Ten tendon cords, 0.8 mm thick, must pass through the middle of a robot's wrist while this driven gear rolls the hand 45 degrees each way. Take z on the roll axis from the forearm's end. An 11-tooth pinion (module 1.25, 28 degree pressure angle, shifted 0.3 modules) runs 19.8 mm away, with free teeth from z = 13.1 to 22.6. The fixed housing's roof spans z = 24 to 27, with a 20 mm bore. Above it, from z = 27, the hand's clevis has a socket 20 mm round and 17.4 across two flats, 8.5 deep, with crush ribs that narrow the flats to 17, and a retaining screw from the palm side at z = 31.3. The cords arrive in a row 12 mm off the axis and leave in two rows of five. They pull the clevis onto the roof with up to 139 N in a rated grip. The wrist's torque is 0.55 N m rated and 1.6 stalled. Ten gears are needed a year.

Cords off the axis would tighten as the hand rolls. A bell mouth 20 mm wide, rounded at R9, gathers them in a 5.6 mm neck on the axis. Above it a funnel forks into two rows of five 2 mm holes, which keep the cords in order. A slot beside them leaves room for sensor wires.

These passages would be costly to machine, so the gear is a solid PLA print in fine layers, standing on its teeth. Twenty teeth share 9.2 mm of face with the pinion. The 48 N at rated torque stresses their roots to about 12 MPa, and a stall to 37.

The hub is 19.8 mm and turns greased in the bore. A 26 mm collar over the teeth stays 0.3 mm under the roof, so it holds the gear in without binding. Two flats, 17 mm across, drive the clevis, and their shoulders set its height. The screw only keeps it on.

CAD program (FreeCAD, mm):

```python
"""Hub gear. Here z = 0 is the teeth's lower face, 13.4 above the forearm's end, and the palm faces -y. A closed collar ties the teeth together and keeps them off the housing's roof. With the servo stalled their root fillets bear 37 MPa."""

import math
import FreeCAD as App
import Part
from FreeCAD import Vector

CAP_H = 27
GAP = 0.3  # between printed faces that slide
PUSH = 0.2  # between printed faces that are pushed together or glued
PILOT = 2.3  # for 2.9 and 3 mm screws that cut their own thread
CAP_ROOF = 3
MODULE = 1.25
PRESSURE_ANGLE = 28
GEAR_TEETH = 20
BACKLASH = 0.2
DEDENDUM = 1.15
ROOT_ROUND = 0.3
GEAR_Z = 13.4  # the teeth mesh from here to the pinion's top, over 9.2
HUB_D = 19.8
HUB_FLATS = 17
THRUST_D, COLLAR_T, RING_T, END_FLOAT = 26, 0.8, 0.1, GAP
HUB_PITCH, HUB_ROWS, HUB_HOLE, HUB_PLATE = 3, (-3.2, 1.8), 2, 2
NECK_D, NECK_Z = 5.6, 12.9  # under the holes a funnel gathers the tendons in one neck on the axis, so that rolling hardly pulls them
RIDGE_L, RIDGE_Z = 10, 18.6  # blunt lower edge of the ridge in that funnel
BELL_D, BELL_H, BELL_BEND = 20, 8.8, 9  # the bell mouth under that neck
CLEVIS_Z = CAP_H + RING_T
CLEVIS_H = 8.4
CLEVIS_SCREW_Z = 4.2  # this screw only keeps the clevis down on the hub's shoulders


def block(x, y, z):
    """A box between two values on each axis."""
    corner = Vector(min(x), min(y), min(z))
    return Part.makeBox(abs(x[1] - x[0]), abs(y[1] - y[0]), abs(z[1] - z[0]), corner)


def rounded_rectangle(length, width, r, centre):
    """A level wire with four rounded corners."""
    x, y = length / 2 - r, width / 2 - r
    corners = [(x, y), (-x, y), (-x, -y), (x, -y)]
    arcs = [
        Part.makeCircle(r, centre + Vector(cx, cy, 0), Vector(0, 0, 1), 90 * k, 90 * k + 90)
        for k, (cx, cy) in enumerate(corners)
    ]
    edges = []
    for k, arc in enumerate(arcs):
        edges.append(arc)
        edges.append(Part.makeLine(arc.Vertexes[-1].Point, arcs[(k + 1) % 4].Vertexes[0].Point))
    return Part.Wire(edges)


def gear_outline(teeth, shift=0, addendum=1, turn=0):
    """Pointed involute teeth on broad, fully rounded roots, with one tooth centred on the direction turn."""
    pressure, pitch = math.radians(PRESSURE_ANGLE), MODULE * teeth / 2
    base, tip, root = pitch * math.cos(pressure), pitch + MODULE * (addendum + shift), pitch - MODULE * (DEDENDUM - shift)
    half = (MODULE * (math.pi / 2 + 2 * shift * math.tan(pressure)) - BACKLASH / 2) / (2 * pitch) + math.tan(pressure) - pressure
    foot = root + MODULE * ROOT_ROUND

    def flank(tooth, side, r):
        roll = math.acos(min(base / r, 1))
        angle = math.radians(turn) + 2 * math.pi * tooth / teeth + side * (half - math.tan(roll) + roll)
        return Vector(r * math.cos(angle), r * math.sin(angle), 0)

    def flank_edge(tooth, side):
        curve = Part.BSplineCurve()
        curve.interpolate([flank(tooth, side, foot + (tip - foot) * share) for share in (0, 0.1, 0.3, 0.6, 1)])
        return curve.toShape()

    edges = []
    for k in range(teeth):
        edges.append(flank_edge(k, -1))
        edges.append(Part.makeLine(flank(k, -1, tip), flank(k, 1, tip)))
        edges.append(flank_edge(k, 1))
        edges.append(Part.Arc(flank(k, 1, foot), flank(k + 0.5, 0, root), flank((k + 1) % teeth, -1, foot)).toShape())
    return Part.Face(Part.Wire(edges))


COLLAR_TOP = CAP_H - CAP_ROOF - END_FLOAT - GEAR_Z
HUB_TOP = CLEVIS_Z + CLEVIS_H - GEAR_Z

gear = gear_outline(GEAR_TEETH, turn=180 / GEAR_TEETH).extrude(Vector(0, 0, COLLAR_TOP - GAP))
gear = gear.fuse(Part.makeCylinder(THRUST_D / 2, COLLAR_T, Vector(0, 0, COLLAR_TOP - COLLAR_T)))
gear = gear.fuse(Part.makeCylinder(HUB_D / 2, HUB_TOP)).removeSplitter()
for hand in (-1, 1):
    gear = gear.cut(block((hand * HUB_FLATS / 2, hand * HUB_D), (-HUB_D, HUB_D), (CAP_H - GEAR_Z, HUB_TOP + 1)))
gear = gear.makeChamfer(GAP, [e for e in gear.Edges if e.CenterOfMass.z > HUB_TOP - 0.01])

slope = math.atan2(BELL_D / 2 - NECK_D / 2, BELL_H)
tangent = BELL_BEND * math.tan(slope / 2)
bend_x, bend_z = NECK_D / 2 + BELL_BEND, BELL_H + tangent
bend_start = Vector(NECK_D / 2 + tangent * math.sin(slope), 0, BELL_H - tangent * math.cos(slope))
bend_middle = Vector(bend_x - BELL_BEND * math.cos(slope / 2), 0, bend_z - BELL_BEND * math.sin(slope / 2))
bend_end = Vector(NECK_D / 2, 0, bend_z)
bell = Part.Wire([
    Part.makeLine(Vector(0, 0, 0), Vector(BELL_D / 2, 0, 0)),
    Part.makeLine(Vector(BELL_D / 2, 0, 0), bend_start),
    Part.Arc(bend_start, bend_middle, bend_end).toShape(),
    Part.makeLine(bend_end, Vector(NECK_D / 2, 0, NECK_Z)),
    Part.makeLine(Vector(NECK_D / 2, 0, NECK_Z), Vector(0, 0, NECK_Z)),
    Part.makeLine(Vector(0, 0, NECK_Z), Vector(0, 0, 0)),
])
gear = gear.cut(Part.Face(bell).revolve(Vector(0, 0, 0), Vector(0, 0, 1), 360))

neck = rounded_rectangle(NECK_D + PUSH, NECK_D + PUSH, NECK_D / 2, Vector(0, 0, NECK_Z))
for y in HUB_ROWS:  # the funnel forks, and the ridge between the rows carries the plate
    under_holes = rounded_rectangle(
        4 * HUB_PITCH + HUB_HOLE + PUSH, HUB_HOLE + PUSH, HUB_HOLE / 2, Vector(0, y, HUB_TOP - HUB_PLATE)
    )
    gear = gear.cut(Part.makeLoft([neck, under_holes], True, False))
    for column in range(-2, 3):
        gear = gear.cut(Part.makeCylinder(HUB_HOLE / 2, HUB_PLATE, Vector(column * HUB_PITCH, y, HUB_TOP - HUB_PLATE)))
gear = gear.cut(block((-RIDGE_L / 2, RIDGE_L / 2), HUB_ROWS, (RIDGE_Z - 1, RIDGE_Z)))

# for fingertip sensor wires
slot_y, slot_r = 5.5, 2.2 / 2
slot_x = 11 / 2 - slot_r
slot = Part.Wire([
    Part.makeLine(Vector(-slot_x, slot_y - slot_r, 0), Vector(slot_x, slot_y - slot_r, 0)),
    Part.Arc(
        Vector(slot_x, slot_y - slot_r, 0), Vector(slot_x + slot_r, slot_y, 0), Vector(slot_x, slot_y + slot_r, 0)
    ).toShape(),
    Part.makeLine(Vector(slot_x, slot_y + slot_r, 0), Vector(-slot_x, slot_y + slot_r, 0)),
    Part.Arc(
        Vector(-slot_x, slot_y + slot_r, 0), Vector(-slot_x - slot_r, slot_y, 0), Vector(-slot_x, slot_y - slot_r, 0)
    ).toShape(),
])
gear = gear.cut(Part.Face(slot).extrude(Vector(0, 0, HUB_TOP)))

screw = Vector(0, -HUB_D, CLEVIS_Z + CLEVIS_SCREW_Z - GEAR_Z)
gear = gear.cut(Part.makeCylinder(PILOT / 2, HUB_D + HUB_ROWS[0], screw, Vector(0, 1, 0)))

result = gear.removeSplitter()
Part.show(result)
```
